- Suspension arm for a steered front wheel. One design should serve as upper and lower arm on both sides. Datum: the inner pivot's axis.
- Inner pivot: two frame lugs 72 mm apart clamp a 12 mm sleeve. The arm turns on it in two flanged polymer bushes, 14 mm outside and 15 long, with flanges 20 mm across and 1 thick.
- At 120 mm, the wheel's upright, 48 mm wide over its own bushes, turns on a 48.2 mm sleeve that an M8 screw clamps.
- At 88 mm, the lower arm carries a damper's 24 mm eye on the same kind of sleeve. The damper leans 24 degrees toward the frame, its spring is 42 mm across, and it passes through the upper arm's plane about 52 mm from the datum. At full bump the spring's upper seat, 44 mm across, lies within the upper arm's thickness too.
- The outer end moves 26 mm up and 7.5 down.
- Shock load: 2.85 kN upward at 120 mm, held by the damper at 88, with 2.9 kN along the arm.
- Outdoors; 400 a year.

The damper decides the shape. It has to stand on the lower arm and pass through the upper one, so the arm is a hub with an open fork 48.2 mm wide. That gap clamps on the sleeves, and it lets the 42 mm spring and its 44 mm seat through, the seat with 2.1 mm to each side.

It is milled from 6061-T6 flat bar, 70 × 22 mm, with round ends. The pivot holes go through while the bar is solid, which keeps them in line, and the fork is opened last. Each cheek is then 10.9 mm thick. At the damper's hole the moment is 2.85 kN × 32 mm = 91 N m, and the two cheeks with their 8.4 mm holes see about 70 MPa with the damper's and the wheel's pull along the arm; the alloy yields at some 240.

The hub's ends have 0.15 mm deep spot faces for the bush flanges: 70 − 0.3 + 2 = 71.7 mm, so 0.3 mm of play remains between the lugs. The fork starts 14 mm from the axis, which leaves 7 mm of metal behind the 14 mm bore.

The model, in build123d:

```python
"""Wishbone."""

from functools import cache
from build123d import *

SIDES = (-1, 1)  # the hub's two ends, along x
LEAD_IN = 0.5
PIVOT_HOLE = 8.4
BUSH_D = 14
ARM_W = 70
FORK_GAP = 48.2
SPOT_D, SPOT_DEPTH = 20.5, 0.15  # the bushes' flanges lie sunk, which leaves 0.3 of end play on the sleeve
WISHBONE_L, WISHBONE_T, WISHBONE_HUB, WISHBONE_CORNER_R, WISHBONE_DAMPER = 120, 22, 14, 7, 88


def circles(plane, centres, diameter):
    with BuildSketch(plane) as holes:
        with Locations(*centres):
            Circle(diameter / 2)
    return holes.sketch


def mouths(part, diameter, axis):
    """The round edges of that diameter at the two ends of a piece, for lead-in chamfers."""
    rims = part.edges().filter_by(GeomType.CIRCLE).filter_by(lambda edge: abs(2 * edge.radius - diameter) < 0.001).group_by(axis)
    return rims[0] + rims[-1]


@cache
def make_wishbone():
    """Upper and lower arm alike: a bushed hub along x at the origin, and a fork along y for upright and damper."""
    with BuildPart() as arm:
        with BuildSketch(Plane.YZ):
            with Locations((WISHBONE_L / 2, 0)):
                SlotCenterToCenter(WISHBONE_L, WISHBONE_T)
            Circle(BUSH_D / 2, mode=Mode.SUBTRACT)
            with Locations((WISHBONE_DAMPER, 0), (WISHBONE_L, 0)):
                Circle(PIVOT_HOLE / 2, mode=Mode.SUBTRACT)
        extrude(amount=ARM_W / 2, both=True)
        for side in SIDES:
            extrude(circles(Plane.YZ.offset(side * ARM_W / 2), [(0, 0)], SPOT_D), amount=-side * SPOT_DEPTH, mode=Mode.SUBTRACT)
        chamfer(mouths(arm.part, BUSH_D, Axis.X) + mouths(arm.part, PIVOT_HOLE, Axis.X), LEAD_IN)
        with BuildSketch():
            with Locations((0, WISHBONE_HUB + WISHBONE_L)):
                RectangleRounded(FORK_GAP, 2 * WISHBONE_L, WISHBONE_CORNER_R)
        extrude(amount=WISHBONE_T, both=True, mode=Mode.SUBTRACT)
    return arm.part


result = make_wishbone()
```
